This part holds a 60 mm servomotor in a robot's upper arm and lets its toothed belt be tensioned by 1.5 mm either way along the arm. From the motor's axis, the arm offers a flat recess reaching 48 mm to each side, 33 mm down and 32.5 mm up, with its upper front corner cut off from (29, 32.5) to (48, 2), all its corners rounded to 8.5 mm, and M6 threads at ±39 mm, 6 and 21 mm below the axis. The motor comes through an opening from behind, 64 mm wide and as high as the recess, its flange level with the recess's floor; it has a 50 mm pilot and four 5.5 mm holes on a 70 mm circle, and its pulley begins 14.5 mm in front of that floor. The belt pulls upward with about 185 N at peak, and 400 are needed a year.

Tensioning means that the motor must slide and then stay put. I let the plate slide on the recess's floor: four slots, 6.6 mm wide, allow 1.5 mm each way, and the outline stays 1.5 mm inside the recess for the same travel. Four M6 screws clamp it.

The plate is S235, 6 mm thick, laser-cut and zinc-plated. That thickness gives the motor's M5 screws a thread of 1.2 diameters in steel, so no nuts are needed on the belt side. It also leaves 8.5 mm to the pulley. The pilot hole is cut small and then bored to 50.04 mm, because it places the motor's shaft. Above and below the bore about 6 mm of metal remain, and the sloped corner follows the recess.

The model, in FreeCAD:

```python
"""J3 (elbow) motor plate.

x runs to the arm's front and y up the arm, from the shoulder's axis; the motor's axis is at (-27.5, 232).
The top, z = 6, lies on the recess's floor, and z points back toward the motor.
"""

import math
import FreeCAD as App
import Part
from FreeCAD import Vector

PLAY = 0.04  # on the diameter of a pilot
LEAD = 0.5  # lead-in chamfer
CLEARANCE = {3: 3.4, 4: 4.5, 5: 5.5, 6: 6.6, 8: 9}


def ring(pcd, count, first=0, about=(0, 0)):
    turns = [math.radians(first + 360 * k / count) for k in range(count)]
    return [(about[0] + pcd / 2 * math.cos(t), about[1] + pcd / 2 * math.sin(t)) for t in turns]


def grid(us, vs):
    return [(u, v) for u in us for v in vs]


def both(size, about=0):
    return about - size, about + size


def drill(d, depth, about):
    """A cutter for a through hole, which runs on 1 mm past either face."""
    return Part.makeCylinder(d / 2, depth + 2, Vector(about[0], about[1], -1))


# AC servomotor 400 W, 60 frame
MOTOR_PCD = 70
MOTOR_SCREW = 5
MOTOR_PILOT = 50

WAIST_X = (-87, 32)  # the upper arm's rear and front
ARM_MID = sum(WAIST_X) / 2
J3_MOTOR_AT = (ARM_MID, 232)
J3_PLATE_T = 6
J3_PLATE_SCREWS = grid(both(39, ARM_MID), (211, 226))


def motor_bay(half, low, thickness, inset=0, radius=8.5):
    """The arm's recess or, with an inset, the plate that slides in it."""
    rear, front, top, brow = ARM_MID - half + inset, ARM_MID + half - inset, BAY_TOP - inset, BAY_BROW - inset
    points = [(rear, low + inset), (front, low + inset), (front, top - (front - brow) * 1.6), (brow, top), (rear, top)]
    outline = Part.makePolygon([Vector(x, y, 0) for x, y in points + points[:1]])
    block = Part.Face(outline).extrude(Vector(0, 0, thickness))
    corners = [e for e in block.Edges if e.BoundBox.ZLength > thickness / 2]
    return block.makeFillet(radius, corners)


BAY_LOW = 199
BAY_TOP = 264.5
BAY_BROW = 1.5


def slot(about, d, along, depth):
    """The slot by which a belt is tensioned; it runs along y."""
    x, y, r = about[0], about[1], d / 2
    low, high = y - along, y + along
    edges = [
        Part.LineSegment(Vector(x + r, low, -1), Vector(x + r, high, -1)).toShape(),
        Part.Arc(Vector(x + r, high, -1), Vector(x, high + r, -1), Vector(x - r, high, -1)).toShape(),
        Part.LineSegment(Vector(x - r, high, -1), Vector(x - r, low, -1)).toShape(),
        Part.Arc(Vector(x - r, low, -1), Vector(x, low - r, -1), Vector(x + r, low, -1)).toShape(),
    ]
    return Part.Face(Part.Wire(edges)).extrude(Vector(0, 0, depth + 2))


TENSION = 1.5

# The motor stands on the plate's top.
plate = motor_bay(48, BAY_LOW, J3_PLATE_T, 1.5, 7)
for p in J3_PLATE_SCREWS:
    plate = plate.cut(slot(p, CLEARANCE[6], TENSION, J3_PLATE_T))

# seat of the motor's pilot, with its lead-in chamfer
seat_r = (MOTOR_PILOT + PLAY) / 2
plate = plate.cut(drill(2 * seat_r, J3_PLATE_T, J3_MOTOR_AT))
plate = plate.cut(Part.makeCone(seat_r, seat_r + 2 * LEAD, 2 * LEAD, Vector(J3_MOTOR_AT[0], J3_MOTOR_AT[1], J3_PLATE_T - LEAD)))

# tapped holes for the motor's screws
for p in ring(MOTOR_PCD, 4, 45, J3_MOTOR_AT):
    plate = plate.cut(drill(MOTOR_SCREW, J3_PLATE_T, p))

result = plate
Part.show(result)
```
